A fitting takes petrol from a pump's side outlet to the carburettor pipe, which comes from above. Datum: the centre of the port's face.

- Port: horizontal, Rp 1/8 (ISO 7-1), in an aluminium casting, threaded 9 mm deep. Nothing near the port stands proud of its face.
- Pipe: 1/4 inch, 45° flare, with a 7/16-20 UNF nut (SAE J512), pointing straight up.
- The fitting must seal at whatever angle brings the pipe end upright, and must clear the casting while it is screwed in.
- Clear flow section: at least 16 mm².
- 30 kPa of petrol, engine vibration, -20 to +100 °C.
- Room: 25 mm out from the port's face, 30 mm up.
- We need 20,000 a year.

A taper thread wedges in the parallel port, so with sealant it can stop at the angle the pipe needs. The nipple is R 1/8, 9 mm long, and about 6 mm of it goes in.

Brass CW617N is hot forged as an L, then drilled and threaded. The dies part along the L's middle plane. Sides sloping 30° give the draft and leave two flats 9.8 mm apart for a spanner.

The upright leg stands 14.5 mm out from the port's face. That leaves about 9 mm between leg and casting, so the fitting turns freely. The leg rises 22 mm from the port's axis and ends in the 45° nose, with about 8 mm of thread below it.

The leg's bore is 4.8 mm, or 18 mm². The nipple's is 5.5 mm, and its drilling runs 2 mm past the corner so that the two bores meet fully.

CAD program (CadQuery, mm):

```python
"""Brass elbow. The origin is where the legs' axes cross, 14.5 mm out from the port's face; the port lies toward -x, and +z is up."""

import cadquery as cq

PORT_D = 9.73
TAPER = 1 / 16
GAUGE_L = 4
NIPPLE_L = 9
NIPPLE_BORE = 5.5
NIPPLE_D = PORT_D - GAUGE_L * TAPER
CHAMFER = 0.8
KNEE_DRILL = 2
ELBOW_AF, ELBOW_W, KNEE, LEG_HEX, LEG_L, ELBOW_BORE = 9.8, 11, 11.5, 10, 22, 4.8
UNION_D = 11.11
NOSE_TIP_D = 5.5
NOSE_D = 8.7
NOSE_L = 2.4
NIPPLE_SIDE = [(NIPPLE_D / 2 - CHAMFER, 0), ((NIPPLE_D + CHAMFER * TAPER) / 2, -CHAMFER), ((NIPPLE_D + NIPPLE_L * TAPER) / 2, -NIPPLE_L)]
UNION_SIDE = [(NOSE_TIP_D / 2, 0), (NOSE_D / 2, (NOSE_TIP_D - NOSE_D) / 2), (NOSE_D / 2, -NOSE_L), (UNION_D / 2, (NOSE_D - UNION_D) / 2 - NOSE_L),
              (UNION_D / 2, LEG_HEX + 0.2 - LEG_L)]


def round_body(*corners):
    """The solid that a half section (r, z) sweeps about z."""
    return cq.Workplane("XZ").polyline(corners).close().revolve(360, (0, 0, 0), (0, 1, 0))


def drilled(d, depth):
    """The room that a twist drill leaves below z = 0."""
    return round_body((0, 0), (d / 2, 0), (d / 2, -depth), (0, -depth - 0.3 * d))


def nipple():
    """A taper pipe thread; z = 0 is its shoulder."""
    return round_body((0, 0), *NIPPLE_SIDE, (0, -NIPPLE_L)).translate((0, 0, NIPPLE_L))


def elbow_knee():
    """The forged six-sided legs along -x and +z; the dies part on y = 0."""
    half = ELBOW_W / 2
    outer, inner = half + 1, 0.8
    legs = (
        cq.Workplane("XZ")
        .moveTo(-KNEE - 6, -half)
        .lineTo(half - outer, -half)
        .tangentArcPoint((half, outer - half), relative=False)
        .lineTo(half, LEG_HEX + 6)
        .lineTo(-half, LEG_HEX + 6)
        .lineTo(-half, half + inner)
        .tangentArcPoint((-half - inner, half), relative=False)
        .lineTo(-KNEE - 6, half)
        .close()
        .extrude(ELBOW_AF / 2, both=True, taper=30)
    )
    room = cq.Workplane(origin=(-KNEE, -ELBOW_W, -ELBOW_W)).box(
        KNEE + ELBOW_W, 2 * ELBOW_W, ELBOW_W + LEG_HEX, centered=False
    )
    return legs.intersect(room)


def along_run(body):
    """Turns a body from +z to -x."""
    return body.rotate((0, 0, 0), (0, 1, 0), -90)


tip = KNEE + NIPPLE_L
union_end = round_body((0, 0), *UNION_SIDE, (ELBOW_AF / 2 - 0.4, LEG_HEX - 1 - LEG_L), (0, LEG_HEX - 1 - LEG_L))

result = (
    elbow_knee()
    .union(union_end.translate((0, 0, LEG_L)))
    .cut(drilled(ELBOW_BORE, LEG_L).translate((0, 0, LEG_L)))
    .union(along_run(nipple().translate((0, 0, KNEE))))
    .cut(along_run(drilled(NIPPLE_BORE, tip + KNEE_DRILL).translate((0, 0, tip))))
)
```
